We need a diagonal member that steadies the foot of a seabed lander's leg against the frame's lowest ring. Take as datum the point where its axis crosses the leg's axis.

- Leg: vertical tube, 38 mm outside.
- Ring: horizontal tube, 34 mm outside, bent to a centre-line radius of 882.5 mm. It passes through the leg's axis 228 mm above the datum.
- Seen from outside the frame, the member's axis meets the ring's centre line 161 mm to the left of the leg and 15 mm further in.

Leg and ring are of commercially pure titanium. Allow 3 kN along the member, either way, when a foot is set down askew on deck: one leg's share of twice the 600 kg that stands on four. It spends a year in seawater at 6000 m, so no air may be trapped. Quantity: 24 a year.

The two axis points are √(15² + 161² + 228²) = 279.5 mm apart, so the blank is a tube sawn to 279 mm.

It is grade 2 titanium, like its neighbours, so it can be TIG welded to both and forms no galvanic couple. I take 32 × 2.5 mm. The section is 217 mm² at its flood hole, and 3 kN gives 14 MPa. At the vent by the ring, where the notch has already cut in, about 135 mm² is left: 22 MPa, even if the weld has taken none of the load by then. So strength does not set the size. What matters is that 32 mm is narrower than both leg and ring, so each end can seat all round.

Each end is notched with a hole saw in a jig, at the true angle of its neighbour. The leg's notch is 38.2 mm. The ring's is 35 mm, which also clears the ring's slight curve.

A 6 mm hole at mid-length lets the sea into the tube. Sealed by its welds, it would otherwise hold air against 61 MPa.

That hole alone does not flood the tube fully. It is on the underside, and the half above it, shut by the ring, would keep about 70 cm³ of air (573 mm² of bore over 125 mm), where none is allowed. So a second 6 mm hole lets that air out. It is drilled from the side that faces out of the frame, with its centre 12 mm short of the ring's notch, and goes on through the opposite wall, because the ring's underside dips into the tube and parts the air.

The vent has to clear the weld, so about 0.4 cm³ stays beside the ring above it; through the outer wall alone it would be 0.8 cm³. The sea reaches this air and presses it to under 1 mm³ at depth, so it puts no load on the tube. But the brief says none, so the lead engineer has to accept that remainder.

The model, in build123d:

```python
"""Left strut."""

import math
from collections import namedtuple
from build123d import *

POST_AT = 624
RING_R = POST_AT * math.sqrt(2)
TUBE_D = 32
TUBE_WALL = 2.5
LOW_Z = 298
POST_NOTCH = 38.2
RING_NOTCH = 35
STRUT_SINK = 0.2
FLOOD_D = 6
VENT_FROM_END = 22  # 12 short of the ring's notch, to clear the weld
STRUT_ANGLE, STRUT_Z = 10.5, 70
UP = (0, 0, 1)
ON_FLOOR = (Align.CENTER, Align.CENTER, Align.MIN)


def polar(r, angle):
    return r * math.cos(math.radians(angle)), r * math.sin(math.radians(angle))


Bore = namedtuple("Bore", "at along d depth tap tap_depth reamed countersink", defaults=(0, 0, False, 0))


def notch(centre, along, d, reach=60):
    way = Vector(along).normalized()
    return Bore(tuple(Vector(centre) - way * reach), tuple(way), d, 2 * reach)


def drill(bores):
    """Cuts these holes in the part that is being built."""
    for bore in bores:
        with Locations(Plane(bore.at, z_dir=bore.along)):
            Cylinder(bore.d / 2, bore.depth, align=ON_FLOOR, mode=Mode.SUBTRACT)
            if bore.tap:
                Cylinder(bore.tap / 2, bore.tap_depth, align=ON_FLOOR, mode=Mode.SUBTRACT)
            if bore.countersink:
                Cone(bore.countersink / 2, 0, bore.countersink / 2, align=ON_FLOOR, mode=Mode.SUBTRACT)


Tube = namedtuple("Tube", "start end bores mitre d wall", defaults=(0, TUBE_D, TUBE_WALL))  # along x


def floods(*places):
    return [Bore((x, 0, -TUBE_D / 2), UP, FLOOD_D, TUBE_D / 4) for x in places]


def slanted(angle, post_z, sink=0):
    """A tube from the axis of the post at +x to the lower ring, so many degrees round: its plane and its cuts."""
    foot, head = Vector(RING_R, 0, post_z), Vector(*polar(RING_R, angle), LOW_Z)
    way = (head - foot).normalized()
    plane = Plane(foot, x_dir=way, z_dir=Vector(UP) - way * way.Z)
    local = lambda direction: plane.to_local_coords(foot + Vector(*direction))
    length = round((head - foot).length)
    cuts = [notch((0, 0, 0), local(UP), POST_NOTCH), notch(plane.to_local_coords(head + way * sink), local(polar(1, angle + 90)), RING_NOTCH)]
    vent = Bore((length - VENT_FROM_END, TUBE_D / 2, 0), (0, -1, 0), FLOOD_D, TUBE_D)  # through both walls: the ring parts the air under it
    return plane, Tube(0, length, cuts + floods(length / 2) + [vent])


LEFT_STRUT_PLANE, LEFT_STRUT = slanted(-STRUT_ANGLE, STRUT_Z, STRUT_SINK)
tube = LEFT_STRUT

with BuildPart() as part:
    over = tube.d if tube.mitre else 0
    with BuildSketch(Plane.YZ.offset(tube.start - over)):
        Circle(tube.d / 2)
        Circle(tube.d / 2 - tube.wall, mode=Mode.SUBTRACT)
    extrude(amount=tube.end - tube.start + 2 * over)
    if tube.mitre:
        for x, angle in ((tube.start, 180 - tube.mitre), (tube.end, tube.mitre)):
            split(bisect_by=Plane((x, 0, 0), z_dir=(*polar(1, angle), 0)), keep=Keep.BOTTOM)
    drill(tube.bores)

result = part.part
```
